Design the shelf under a water-cooled laser tube. In mm: x from left, y from front, z from floor.

Two posts at x = 148 and 1,812, y = 1,340, each 30 along x and 90 along y, and a beam between them at y = 1,335, 20 wide, support it at z = 885.

On top, M5 screws, no access below:
- tube feet: x 643 and 1,443, y 1,270 and 1,350
- mirror: x 175, y 1,290 and 1,320

Hanging below, M5 screws from above:
- bearing plates: x 963 and 997, y 1,215 and 1,245
- motor plate: x 997, y 1,271 and 1,301, sliding 5 along y

Underneath, at x = 62 and 1,898, y = 1,253, pairs of M5 screws, 12 apart along x, are tightened from above.

25 mm bushings: (230, 1,365), (1,770, 1,365), (1,875, 1,320), (1,899, 1,360).

Leaks must not reach the work in front, or electrics beyond x = 1,800; a separate dam crosses at x = 1,792. Load about 70 N. Room: x 30 to 1,930, y 1,188 to 1,415. 300 a year.

The shelf is a mounting plate and a drip tray in one. Apart from one welded-in dam, it is a single 3 mm sheet of S235, laser-cut with every hole and then folded to 1,890 x 216 mm.

Both long edges turn up to 20 mm above the deck. They keep a leak off the work in front and stiffen the sheet lengthwise. Two drains, 60 x 10 mm, lie near the back at x = 600 and 1,500, on the safe side of the separate dam, so water leaves away from the electrics.

The folded sheet alone would leak in two places. Its left end is open, and so is the screw slot at x = 62, so water could run down onto the pulley block there: a second dam, 3 mm thick and 8 mm high, is seal-welded across at x = 90. The motor plate's slots lie right beside the motor below, and a 10 mm washer can't cover an 11 mm slot: once the belt is tight, neutral-cure silicone seals these slots and the bearing plates' screws. Whenever the belt is tightened again, the slots must be sealed afresh.

Each kind of fixing gets its own hole:
- 6.4 mm for pressed-in M5 nuts under the tube feet and mirror, as nobody can hold a nut there
- 5.5 mm clear holes for the bearing plates
- 11 x 5.5 mm slots for the motor plate, which let it slide 6 mm
- 26 x 14 mm slots over the hidden screw pairs, which let both 8.5 mm heads through

The shelf is welded to its posts and beam, then powder-coated.

CAD program (build123d, mm):

```python
"""Tube shelf."""

from functools import cache
from build123d import *

RIGHT = (1, 0, 0)
BACK = (0, 1, 0)
UP = (0, 0, 1)
SIDES = (-1, 1)
CENTRE = [(0, 0)]
WIDTH = 1960
MID = WIDTH / 2
T = 1.5  # sheet steel; every bend has an inside radius of one thickness
BUSHING_D = 25
BAY_Y = 1188
WATER_XS = (1770, 470)
PINION_OUT = 22
Y_BELT_X = 62
Y_DRIVE = 1230
PULLEY_BLOCK_SCREWS = [(23, -6), (23, 6)]
Y_MOTOR = Y_DRIVE + 56
HANGER_T = 10
HANGER_SCREWS = (-15, 15)
HANGER_X = PINION_OUT - HANGER_T / 2  # the plates of the Y reduction hang under the tube shelf
Y_MOTOR_SCREWS = [(HANGER_X, Y_MOTOR + y) for y in HANGER_SCREWS]
Y_BEARING_SCREWS = [(side * HANGER_X, Y_DRIVE + y) for side in SIDES for y in HANGER_SCREWS]
TROUGH_PORTS = {"controls": (1899, 102), "gantry": (1870, 783), "stop": (1899, 1164), "air": (1870, 1220), "anode": (1875, 1320), "return": (1899, 1360)}
MIRROR_X = 130
LASER_L = 1600
LASER_X = 215
LASER_Y = 1310
SADDLE_XS = (LASER_X + LASER_L / 4, LASER_X + 3 * LASER_L / 4)
FOOT_SCREWS = [(28, -40), (28, 40)]
SHELF_L = 1890
SHELF_T = 3
SHELF_BACK = 1405
SHELF_LIP = 20
LEFT_DAM_X = 90
SHELF_DAM_H = 8
SHELF_DRAINS = [(600, 1380), (1500, 1380)]
SHELF_PORTS = [(230, 1365), (WATER_XS[0], 1365), TROUGH_PORTS["anode"], TROUGH_PORTS["return"]]  # two for the water hoses, two for the tube's cables
MIRROR_BASE_SCREWS = [(-10, 45), (20, 45)]
SHELF_NUTS = [(x - MID + u, v) for x in SADDLE_XS for u, v in FOOT_SCREWS] + [(MIRROR_X - MID + v, -u) for u, v in MIRROR_BASE_SCREWS]  # tube feet, first mirror
CLINCH = {4: (5.4, 7.9, 2), 5: (6.4, 8.7, 2), 6: (8.7, 11, 4)}  # shank, body, height


def shifted(spots, u, v):
    return [(a + u, b + v) for a, b in spots]


def discs(diameter, spots=CENTRE, bore=0):
    with BuildSketch() as sketch:
        with Locations(*spots):
            Circle(diameter / 2)
            if bore:
                Circle(bore / 2, mode=Mode.SUBTRACT)
    return sketch.sketch


def slots(length, width, spots=CENTRE, angle=0):
    with BuildSketch() as sketch:
        with Locations(*spots):
            SlotOverall(length, width, rotation=angle)
    return sketch.sketch


def outline(*corners):
    """A polygon; a corner (u, v, radius) is rounded."""
    points = [corner[:2] for corner in corners]
    clockwise = sum(a[0] * b[1] - a[1] * b[0] for a, b in zip(points, points[1:] + points[:1])) < 0
    with BuildSketch() as sketch:
        Polygon(*(points[::-1] if clockwise else points), align=None)
        for u, v, radius in (corner for corner in corners if len(corner) == 3):
            fillet(sketch.vertices().sort_by_distance((u, v, 0))[0], radius)
    return sketch.sketch


def folded(*points, t=T):
    """The section of a bent sheet. The points follow one face, and the metal lies to their left."""
    path = [Vector(*point) for point in points]
    normals = [Vector(0, 0, 1).cross(b - a).normalized() for a, b in zip(path, path[1:])]
    near, far = [points[0]], [tuple(path[0] + normals[0] * t)[:2]]
    for corner, before, after in zip(path[1:], normals, normals[1:]):
        other = corner + (before + after) * (t / (1 + before.dot(after)))
        turns_left = before.cross(after).Z > 0
        near.append((corner.X, corner.Y, 2 * t if turns_left else t))
        far.append((other.X, other.Y, t if turns_left else 2 * t))
    return outline(*near, points[-1], tuple(path[-1] + normals[-1] * t)[:2], *far[::-1])


def pad(sketch, start, end, axis="Z", mode=Mode.ADD):
    """Extrudes a sketch from start to end. Its coordinates are x, y along Z; y, z along X; x, z along Y."""
    plane, way = {"X": (Plane.YZ.offset(start), RIGHT), "Y": (Plane.XZ.offset(-start), BACK), "Z": (Plane.XY.offset(start), UP)}[axis]
    extrude(plane * sketch, amount=end - start, dir=way, mode=mode)


def cut(sketch, start, end, axis="Z"):
    pad(sketch, start, end, axis, Mode.SUBTRACT)


@cache
def make_tube_shelf():
    """A tray under the tube: what drips runs through its drains to the cabinet's floor.

    Its origin is the deck's top face at x = 980, y = 1,310, z = 888 in the brief's datum."""
    front, back = BAY_Y + 1 - LASER_Y, SHELF_BACK - LASER_Y
    with BuildPart() as part:
        pad(folded((front, SHELF_LIP), (front, -SHELF_T), (back, -SHELF_T), (back, SHELF_LIP), t=SHELF_T), -SHELF_L / 2, SHELF_L / 2, "X")
        pad(outline((front + 2, SHELF_DAM_H), (front + 2, -1), (back - 2, -1), (back - 2, SHELF_DAM_H)), LEFT_DAM_X - MID, LEFT_DAM_X - MID + SHELF_T, "X")  # second dam, seal-welded; drawn 1 into the sheet to join it
        cut(discs(CLINCH[5][0], SHELF_NUTS), -SHELF_T, 0)
        cut(discs(5.5, shifted(Y_BEARING_SCREWS, 0, -LASER_Y)), -SHELF_T, 0)
        cut(slots(11, 5.5, shifted(Y_MOTOR_SCREWS, 0, -LASER_Y), 90), -SHELF_T, 0)  # take-up for the reduction belt; sealed with silicone once that is tight
        cut(slots(26, 14, [(side * (MID - Y_BELT_X), Y_DRIVE + PULLEY_BLOCK_SCREWS[0][0] - LASER_Y) for side in SIDES]), -SHELF_T, 0)  # way in for the pulley blocks' screws
        cut(discs(BUSHING_D, shifted(SHELF_PORTS, -MID, -LASER_Y)), -SHELF_T, 0)
        cut(slots(60, 10, shifted(SHELF_DRAINS, -MID, -LASER_Y)), -SHELF_T, 0)
    return part.part


result = make_tube_shelf()
```
